- Clamps a motorcycle exhaust pipe to the cylinder head and seals the port through a gasket cut to the flange's own face.
- Datum: port centre on the head face, z outward.
- Port: 54 mm.
- Studs: three M8 on a 98 mm circle, at 0°, 105° and 255°. A socket 18 mm across outside must turn on each nut.
- Pipe: stainless steel 304 tube, 57.15 mm outside, 53.95 mm bore, to be fixed for good and gas-tight. Its end is cut 10° off square, so it sits parallel to the head face, centred 21.5 mm out, with the tube leaning toward the 0° stud.
- Carries the weight and vibration of a pipe of about 2 kg; gas at 850 °C, 0.5 bar.
- Sealing face flat within 0.2 mm.
- 6,000 a year.

A disc 116 mm across and 23 mm thick would hold this shape, but most of it would become chips. At 6,000 a year I have it investment cast in 304, the port and sealing face machined, and the stud holes drilled.

The plate is 9 mm thick: a 70 mm disc with three ears 18 mm wide. A 9 mm hole leaves 4.5 mm of metal round each stud. Radii of 14 mm blend the ears into the disc. The whole face lies on the gasket, so the nuts don't bend the ears across a gap.

The tube is welded to a collar 62.5 mm across and 14 mm high, which keeps the heat of welding 23 mm from the sealing face. Its socket is 1.5 mm deep and oval, 57.65 x 58.8 mm, because a slanting tube has an oval outline; a round one would leave a wider gap at two sides. The tube end bottoms on the shoulder round the 54 mm bore. Flatness has to be measured after welding.

The part in FreeCAD (millimetres):

```python
"""Flange."""

import math
import FreeCAD as App
import Part
from FreeCAD import Vector

TUBE_D = 57.15
TUBE_R = TUBE_D / 2
MITRE = 10
FLANGE_D, FLANGE_T = 70, 9
COLLAR_D, COLLAR_H, COLLAR_FILLET = 62.5, 14, 1.5
PORT_D, SOCKET_PLAY, SOCKET_L, SOCKET_FILLET = 54, 0.25, 1.5, 0.25  # the socket is oval like the mitre, for a close weld gap all round
SOCKET_SHIFT = SOCKET_L / 2 * math.tan(math.radians(MITRE))  # toward the side that the tube leans to
EAR_W, EAR_BLEND, STUD_HOLE = 18, 14, 9
STUD_CIRCLE, STUD_SPREAD = 98, 105
STUD_ANGLES = (0, STUD_SPREAD, -STUD_SPREAD)
STUDS = [
    (STUD_CIRCLE / 2 * math.cos(math.radians(angle)), STUD_CIRCLE / 2 * math.sin(math.radians(angle)))
    for angle in STUD_ANGLES
]


def flange_body(stock=0):
    """The flange as cast, with stock on its sealing face (z = 0) and in its port."""
    base = Vector(0, 0, -stock)
    body = Part.makeCylinder(FLANGE_D / 2, FLANGE_T + stock, base)
    x, y = STUD_CIRCLE / 2, EAR_W / 2
    sides = Part.makePolygon([
        Vector(x, y, -stock),
        Vector(0, y, -stock),
        Vector(0, -y, -stock),
        Vector(x, -y, -stock),
    ])
    tip = Part.Arc(Vector(x, -y, -stock), Vector(x + y, 0, -stock), Vector(x, y, -stock)).toShape()
    ear = Part.Face(Part.Wire(sides.Edges + [tip])).extrude(Vector(0, 0, FLANGE_T + stock))
    ears = [ear.rotated(Vector(0, 0, 0), Vector(0, 0, 1), angle) for angle in STUD_ANGLES]
    body = body.multiFuse(ears).removeSplitter()
    corners = [
        e for e in body.Edges
        if math.isclose(math.hypot(e.CenterOfMass.x, e.CenterOfMass.y), FLANGE_D / 2, abs_tol=0.01)
    ]
    body = body.makeFillet(EAR_BLEND, corners)

    collar = Part.makeCylinder(COLLAR_D / 2, COLLAR_H, Vector(0, 0, FLANGE_T))
    body = body.fuse(collar).removeSplitter()
    collar_foot = [
        e for e in body.Edges
        if isinstance(e.Curve, Part.Circle)
        and math.isclose(e.Curve.Radius, COLLAR_D / 2, abs_tol=1e-4)
        and math.isclose(e.Curve.Center.z, FLANGE_T, abs_tol=1e-4)
    ]
    body = body.makeFillet(COLLAR_FILLET, collar_foot)

    oval = Part.Ellipse(
        Vector(SOCKET_SHIFT, 0, FLANGE_T + COLLAR_H - SOCKET_L),
        TUBE_R / math.cos(math.radians(MITRE)) + SOCKET_SHIFT + SOCKET_PLAY,
        TUBE_R + SOCKET_PLAY,
    )
    socket = Part.Face(Part.Wire(oval.toShape())).extrude(Vector(0, 0, SOCKET_L))
    socket_rim = min(socket.Edges, key=lambda e: e.CenterOfMass.z)
    socket = socket.makeFillet(SOCKET_FILLET, [socket_rim])

    port = Part.makeCylinder(PORT_D / 2 - stock, FLANGE_T + COLLAR_H + stock, base)
    return body.cut(socket).cut(port)


stud_holes = [Part.makeCylinder(STUD_HOLE / 2, FLANGE_T, Vector(x, y, 0)) for x, y in STUDS]
flange = flange_body().cut(stud_holes)

result = flange
Part.show(result)
```
